Please design the air-intake end of a sheet-steel electronics box. Datum: the box's centreline at bench level, on the wall's outer face.

The box is 200 mm wide and spans heights 8 to 128, with 3 mm outer radii along its bottom edges. Your wall closes the cut end of a 1.5 mm steel body and is welded to it. The body's top ledges are 18 mm wide, and yours must continue them at 45° corners. The lid's two M4 screws are at x ±75, 10 mm in from the outer face.

A 60 mm fan sits inside at x 41.5, height 43.5, with a 57 mm bore and 29 mm hub. Four tapped posts with 7.1 mm shanks, on a 50 mm square, hold it and an outside filter guard. A loose 55 mm foam pad lies against the wall. With the guard off, no 12 mm finger may reach the blades. We build 200 a year.

The wall has to weld to a 1.5 mm steel body, so it is the same 1.5 mm DC01, laser cut and bent once for the top ledge. It covers the body's whole cut end. Its outer edges are drawn with the 2 mm radius to which the welds are ground.

The intake is cut straight into the wall, which saves a separate finger guard and gives the pad something to lie on. Three ring slots, 6.5 mm wide, stop a 12 mm finger. The lands between them are 1.5 mm wide, and four 2.4 mm diagonal spokes tie them together. The open area is about 1,870 mm², close to the 1,890 mm² between the fan's hub and bore, so the grille hardly narrows the air's path.

The post holes are 7.1 mm and stay 3.8 mm clear of the outer slot. The ledge is 18 mm deep and stops 0.3 mm short of each mitre for the weld.

CAD program (CadQuery, mm):

```python
"""Fan wall."""

import cadquery as cq

WIDTH, LENGTH, HEIGHT = 200, 400, 120
SHEET, BEND = 1.5, 1.5  # thickness and inside radius
EDGE = BEND + SHEET  # outside radius
DRESS = 2  # the welded corners are ground to this radius; the filler that closes their mitres is left out
FLANGE, MITRE = 18, 0.3  # the top flange of each wall, and how far each stops short of its mitre, for the weld
FOOT_H = 8
BASE = FOOT_H
RIM = FOOT_H + HEIGHT
END_X, END_Y = 75, 190
CLINCH = {3: (4.2, 6.3, 1.5), 4: (5.4, 7.9, 2)}  # shank, body, height
FAN_X, FAN_Z = 41.5, 43.5
FAN_S, FAN_PITCH = 60, 50
FAN_HOLES = [(i * FAN_PITCH / 2, j * FAN_PITCH / 2) for i in (-1, 1) for j in (-1, 1)]
INTAKE_R, INTAKE_W, INTAKE_PITCH = 28, 6.5, 8  # ring slots in the wall
POST_D = 7.1
SPOKE = 2.4


def fan_openings():
    """A grille, which carries the pad, and keeps fingers out of the fan while the guard is off."""
    openings = cq.Sketch().push([(FAN_X, FAN_Z)])
    for ring in range(3):
        radius = INTAKE_R - ring * INTAKE_PITCH
        openings = openings.circle(radius).circle(radius - INTAKE_W, mode="s")
    for angle in (45, -45):
        openings = openings.rect(FAN_S, SPOKE, angle, mode="s")
    return (
        openings.reset()
        .push([(FAN_X + x, FAN_Z + z) for x, z in FAN_HOLES])
        .circle(POST_D / 2)
        .reset()
    )


def top_flange(half, reach, nuts):
    """A mitred flange and its bend, whose ends run out by reach to the wall's ends. In the wall's frame: +y up, +z out."""
    start, flat = half - MITRE, FLANGE - EDGE
    bend = (
        cq.Workplane("XY")
        .moveTo(0, BEND + SHEET / 2)
        .rect(2 * (half + FLANGE), SHEET)
        .revolve(90, (0, 0, 0), (1, 0, 0))
    )
    sections = [
        cq.Workplane("XY")
        .transformed(rotate=(angle, 0, 0))
        .moveTo(0, BEND + SHEET / 2)
        .rect(2 * (start + (MITRE + reach) * angle / 90), SHEET + 1)
        .val()
        for angle in range(0, 91, 15)
    ]
    bend = bend.intersect(cq.Workplane(obj=cq.Solid.makeLoft(sections)))
    flange = (
        cq.Workplane("XZ")
        .workplane(offset=-EDGE)
        .polyline([(start, 0), (-start, 0), (flat - start, -flat), (start - flat, -flat)])
        .close()
        .pushPoints([(along, EDGE - inset) for along, inset in nuts])
        .circle(CLINCH[4][0] / 2)
        .extrude(SHEET)
    )
    return bend.union(flange).translate((0, RIM - EDGE, -EDGE))


openings = cq.Workplane("XY").placeSketch(fan_openings()).extrude(-SHEET)

flange = top_flange(WIDTH / 2 - EDGE, EDGE, [(i * END_X, LENGTH / 2 - END_Y) for i in (-1, 1)])
dressed = (
    cq.Workplane("XY", origin=(0, BASE, -2 * FLANGE))
    .box(WIDTH, HEIGHT + FLANGE, 2 * FLANGE, centered=(True, False, False))
    .edges("|Z")
    .fillet(EDGE)
    .faces(">Z")
    .edges()
    .fillet(DRESS)
)
wall = (
    cq.Workplane("XY", origin=(0, 0, -SHEET))
    .box(WIDTH + FLANGE, RIM - EDGE, SHEET, centered=(True, False, False))
    .cut(openings)
    .union(flange)
    .intersect(dressed)
)

result = wall
```
